Without this part, a turning screw tip would dig into a comb busbar's pin. It sits on the tip and spreads the clamping force.

- Screw: a 4 mm shoulder with a 3 mm spigot, whose end is spread to 3.7 mm after fitting. The screw turns; this part doesn't.
- Busbar pin: 7 x 1.5 mm, lying on a copper tongue 9 mm wide. Nothing may stand out toward it.
- Surroundings: a steel cage, 9.6 mm wide inside and 10 mm long, with inner corners of 1.45 mm radius; 2 mm are available along the screw.
- Load: 3,100 N from the shoulder.
- Quantity: 300,000 a year.

The hard spot is the shoulder. Round a 3.2 mm hole, which gives the 3 mm spigot 0.1 mm of play all round, only a ring out to 4 mm carries the load: 3,100 / 4.5 = 690 MPa. Soft steel would be pressed in, so the plate is C45, stamped and then hardened, with zinc against rust.

It is 10 mm long, like the cage, and covers the pin's full width. At 8.2 mm wide it stays 0.7 mm from each cage wall and can't turn with the screw.

The sheet is 1.2 mm thick. A 90 degree countersink, 4.1 mm wide and 0.45 mm deep, takes the spread end of the spigot flush with the clamping face and still leaves 0.75 mm of straight hole. The hole is well over one sheet thickness, so a punch makes it. The corners are rounded to 0.6 mm.

The part in FreeCAD (millimetres):

```python
"""Pressure plate."""

import FreeCAD as App
import Part
from FreeCAD import Vector

PLAY = 0.1
CAGE_L = 10
PLATE_W, PLATE_SHEET, SPIGOT_D, SPIGOT_HEAD = 8.2, 1.2, 3, 3.7

plate = Part.makeBox(CAGE_L, PLATE_W, PLATE_SHEET, Vector(-CAGE_L / 2, -PLATE_W / 2, -PLATE_SHEET))
corners = [e for e in plate.Edges if e.BoundBox.ZLength > PLATE_SHEET / 2]
plate = plate.makeFillet(PLATE_SHEET / 2, corners)

hole = Part.makeCylinder(SPIGOT_D / 2 + PLAY, PLATE_SHEET + 2, Vector(0, 0, -PLATE_SHEET - 1))
# 90 degree countersink: as deep to its tip as its radius
sink_r = SPIGOT_HEAD / 2 + 2 * PLAY
sink = Part.makeCone(0, sink_r, sink_r, Vector(0, 0, -sink_r))
plate = plate.cut(hole).cut(sink)

result = plate
Part.show(result)
```
